- Job: take finished prints off a printer's steel belt where it turns down round the front roller, and slide them to the table. Thin prints must be lifted off, not carried under.
- Datum: the roller's axis, 55 above the table. The belt's outer radius there is 31.9; it is 290 wide and must never be scratched.
- Fixing: the flat undersides of two brackets, 38.5 below the axis, with M4 threads 25 and 49 behind it, 181 left and right of the middle.
- Side beams stand 195 from the middle on both sides. The roller is 340 long.
- Load: a 30 N part at worst. Fingers reach the outer side.
- The distance to the belt must be adjustable at assembly.
- 1,500 a year, used indoors.

One sheet can be scraper, slide and foot. I laser cut it from 1.52 mm 5052, bend it once and powder coat it.

The lip meets the belt 21° above the roller's axis, where the belt runs down at 69°. The ramp falls at 59°, so it points at the belt at a shallow 10°. The lip is ground on its outer side at 25° to a 0.3 land, and stands 0.5 mm from the belt. Its corners are rounded by 3.

Bare metal would miss the thinnest prints: a skin one 0.4 mm line thick, laid at 45°, is 0.3 mm and passes under the 0.5 gap. So a strip of 0.1 mm polyester film, 290 wide like the belt, is glued on the outer side after the powder coat. It runs over the bevel, where it keeps the 0.3 land from stopping the print, and stands 1.4 mm past the lip. That just reaches the belt: the land's outer edge is 0.8 off it, the film closes in at 10 + 25 = 35°, and 0.8 / sin 35° = 1.4. The glue ends at the lip, so that none faces the belt.

The slots are set with the bed cold, so that the film touches the belt over its whole width and the metal never does. A hot belt is longer and lets its springs draw the roller 0.15 mm toward the lip, which the film takes by bending. One such skin, run off the belt, must show that the film lifts it.

At 316 wide the slide covers the whole belt. Below, the sheet folds back under the roller and widens into ears 380 across, between the beams. Four slots there let it move 3 mm either way to set the gap.

With 30 N on the fold at the slide's foot, 98 mm ahead of the screws' middle, each ear is twisted by 15 × 98 = 1,470 N mm. On 44 × 1.52²/3 = 34 mm³ that is 43 MPa, so one thin sheet is enough.

The model, in build123d:

```python
"""Ramp. Its lip is bevelled outside, and lifts small prints off the belt as a scraper does.

x runs to the rear and z up from the table; the roller's axis lies at x = 13, z = 55.
"""

import math
from build123d import *

CLEARANCE = {2: 2.4, 2.5: 2.9, 3: 3.4, 4: 4.5, 5: 5.5}
CELL = 20
BASE_H = 80
FOOT_H = 15
AXIS_Z = FOOT_H + BASE_H / 2
FRONT_ROLLER = 13
ROLLER_D = 63.5
CONVEYOR_T = 0.15
SHEET_T = 1.52
RAMP_LIP_ANGLE, RAMP_ANGLE, RAMP_W = 21, 59, 316  # the lip lies so far above the front roller's axis
RAMP_GAP, RAMP_LAND, RAMP_BEVEL, RAMP_PLAY = 0.5, 0.3, 25, 6  # its slots set the lip to the belt
FILM_T, FILM_W, FILM_REACH, FILM_GLUED = 0.1, 290, 1.4, 8  # polyester, from the slide over the bevel and past the lip to the belt
RAMP_EAR_X, RAMP_EAR_Y, RAMP_SCREW_X, RAMP_SCREW_Y = (28, 72), 190, (38, 62), 181
LEFT_RIGHT = (1, -1)
PLUS_Y = (0, 1, 0)
PLUS_Z = (0, 0, 1)
LOW = (Align.CENTER, Align.CENTER, Align.MIN)


def sin(degrees):
    return math.sin(math.radians(degrees))


def cos(degrees):
    return math.cos(math.radians(degrees))


def tan(degrees):
    return math.tan(math.radians(degrees))


def both(size):
    return -size / 2, size / 2


def aim(at, way, across=None):
    """The place at a point whose z points one way, and whose x across."""
    return Plane(origin=at, z_dir=way, x_dir=across).location


def polygon(points, radius=0):
    with BuildSketch() as outline:
        Polygon(*points, align=None)
        if radius:
            fillet(outline.vertices(), radius)
    return outline.sketch


def rounded(xs, ys, radius):
    return polygon([(xs[0], ys[0]), (xs[1], ys[0]), (xs[1], ys[1]), (xs[0], ys[1])], radius)


def folded(points, t):
    """The section of a sheet along its middle line, bent at an inside radius of one thickness."""
    with BuildSketch() as section:
        with BuildLine():
            FilletPolyline(*points, radius=1.5 * t)
        trace(line_width=t)
    return section.sketch


def along_y(sketch, ys, mode=Mode.ADD):
    """Extrudes a sketch of (x, z)."""
    extrude(Plane.XZ.offset(-min(ys)) * sketch, abs(ys[1] - ys[0]), dir=PLUS_Y, mode=mode)


def along_z(sketch, zs, mode=Mode.ADD):
    extrude(Plane.XY.offset(min(zs)) * sketch, abs(zs[1] - zs[0]), dir=PLUS_Z, mode=mode)


LIP_R = ROLLER_D / 2 + CONVEYOR_T + RAMP_GAP
RAMP_LIP = aim((FRONT_ROLLER - LIP_R * cos(RAMP_LIP_ANGLE), 0, AXIS_Z + LIP_R * sin(RAMP_LIP_ANGLE)), (-sin(RAMP_ANGLE), 0, cos(RAMP_ANGLE)), (cos(RAMP_ANGLE), 0, sin(RAMP_ANGLE)))
RAMP_SCREWS = [(x, s * RAMP_SCREW_Y) for s in LEFT_RIGHT for x in RAMP_SCREW_X]


def ramp_sheet():
    t, floor = SHEET_T, FOOT_H + SHEET_T / 2
    top = (RAMP_LIP * Pos(0, 0, t / 2)).position
    with BuildPart() as ramp:
        along_y(folded([(top.X, top.Z), (top.X - (top.Z - floor) / tan(RAMP_ANGLE), floor), (RAMP_EAR_X[1], floor)], t), both(RAMP_W))
        fillet(ramp.edges().filter_by(lambda e: abs(e.length - t) < 0.01 and e.center().Z > top.Z - t), 3)
        along_z(rounded(RAMP_EAR_X, both(2 * RAMP_EAR_Y), 3), (FOOT_H, FOOT_H + t))
        with BuildSketch(Plane.XY.offset(FOOT_H)):
            with Locations(*RAMP_SCREWS):
                SlotCenterToCenter(RAMP_PLAY, CLEARANCE[4])
        extrude(amount=t, mode=Mode.SUBTRACT)
    return ramp.part


def film_section():
    """The film's section at the lip, as (x up the slide, z outward)."""
    ridge = (RAMP_LAND - SHEET_T) / tan(RAMP_BEVEL)  # where the bevel begins
    tip = (FILM_REACH * cos(RAMP_BEVEL), RAMP_LAND - FILM_REACH * sin(RAMP_BEVEL))
    return polygon([tip, (tip[0] + FILM_T * sin(RAMP_BEVEL), tip[1] + FILM_T * cos(RAMP_BEVEL)), (ridge + FILM_T * tan(RAMP_BEVEL / 2), SHEET_T + FILM_T),
                    (ridge - FILM_GLUED, SHEET_T + FILM_T), (ridge - FILM_GLUED, SHEET_T), (ridge, SHEET_T)])


with BuildPart() as ramp:
    add(ramp_sheet())
    with Locations(RAMP_LIP * Pos(0, 0, RAMP_LAND) * Rot(0, RAMP_BEVEL, 0)):
        Box(CELL, 2 * RAMP_W, 2 * SHEET_T, align=LOW, mode=Mode.SUBTRACT)
    extrude(RAMP_LIP * (Plane.XZ.offset(FILM_W / 2) * film_section()), FILM_W, dir=PLUS_Y)  # the film, drawn in one with the sheet

result = ramp.part
```
